Chips fly at the front of a robot's turning frame, and something flexible has to hang before it. It hangs from the downward lip of a sheet guard on the lower arm. The lip is 330 mm wide and 45 mm deep. Measured from its fold, four M6 screws stand at 26 mm, 48 and 144 mm either side of the middle. A steel strip, 24 mm wide and 320 long, clamps the piece to the lip.

Cover the lip's whole width and at least 580 mm below its edge. When the arm leans far forward, the lower part is pushed against an iron housing and must give way, many times a shift. There is oil, coolant and grit. 250 a year.

It must fold against iron again and again and live with oil, so it is NBR rubber. I use 4 mm sheet: the clamp strip can sink 0.5 mm into it for grip.

The piece is 330 mm wide, like the lip, and begins 4 mm from the fold. It reaches about 640 mm below the lip's edge. Four 6.6 mm holes match the M6 screws.

It is laser cut flat, which needs no tool for 250 a year. Cured rubber keeps no bend, so the shallow curve in the drawing is only how it hangs: 12 degrees one way, 15 back and 5 forward again, on radii of 150, 300 and 600 mm with straight lengths between.

The model, in FreeCAD:

```python
"""Curtain, drawn lying: x runs down from the lip's fold, y = 0 is the middle, and z = 0 is the face toward the lip."""

import math
import FreeCAD as App
import Part
from FreeCAD import Vector

CLEARANCE = {4: 4.5, 5: 5.5, 6: 6.6, 8: 9, 10: 11, 12: 13.5, 16: 17.5}


def polar(radius, angle):
    return Vector(radius * math.cos(math.radians(angle)), 0, radius * math.sin(math.radians(angle)))


def chained(corners):
    """A face from corners, each a point or the start, middle and end of an arc, joined by straight lines."""
    edges = []
    for corner, following in zip(corners, corners[1:] + corners[:1]):
        if len(corner) == 3:
            edges.append(Part.Arc(*corner).toShape())
        if (corner[-1] - following[0]).Length > 1e-6:
            edges.append(Part.LineSegment(corner[-1], following[0]).toShape())
    return Part.Face(Part.Wire(edges))


def fold(start, x, legs, thickness):
    """The side view of a flat sheet from start to x, and of the strip that leaves it there: legs of (bend angle, inner radius, straight length)."""
    here, heading = Vector(x, 0, 0), 0
    under, over = [(Vector(start, 0, 0),)], [(Vector(start, 0, thickness),)]
    for angle, radius, length in legs:
        reach = radius + thickness if angle > 0 else -radius
        centre = here + polar(reach, heading + 90)
        for line, r in ((under, reach), (over, reach - thickness)):
            line.append(tuple(centre + polar(r, heading - 90 + angle * part) for part in (0, 0.5, 1)))
        heading += angle
        here = under[-1][-1] + polar(length, heading)
    end = [(here,), (here + polar(thickness, heading + 90),)]
    return chained(under + end + [corner[::-1] for corner in over[::-1]])


STRIP_HALF = 160
STRIP_SPOTS = [Vector(0, y * (STRIP_HALF - 16), 0) for y in (-1, -1 / 3, 1 / 3, 1)]
GUARD_HALF = 165
LIP_LENGTH = 45
RUBBER = 4
CURTAIN_START, CURTAIN_SCREW_X = 4, 26
CURTAIN_FALL = [(12, 150, 110), (-15, 300, 200), (5, 600, 170)]
LIP_SPOTS = [spot + Vector(CURTAIN_SCREW_X, 0, 0) for spot in STRIP_SPOTS]

profile = fold(CURTAIN_START, LIP_LENGTH, CURTAIN_FALL, RUBBER)
profile.translate(Vector(0, GUARD_HALF, 0))
part = profile.extrude(Vector(0, -2 * GUARD_HALF, 0))

for spot in LIP_SPOTS:
    part = part.cut(Part.makeCylinder(CLEARANCE[6] / 2, RUBBER + 2, spot - Vector(0, 0, 1)))

result = part
Part.show(result)
```
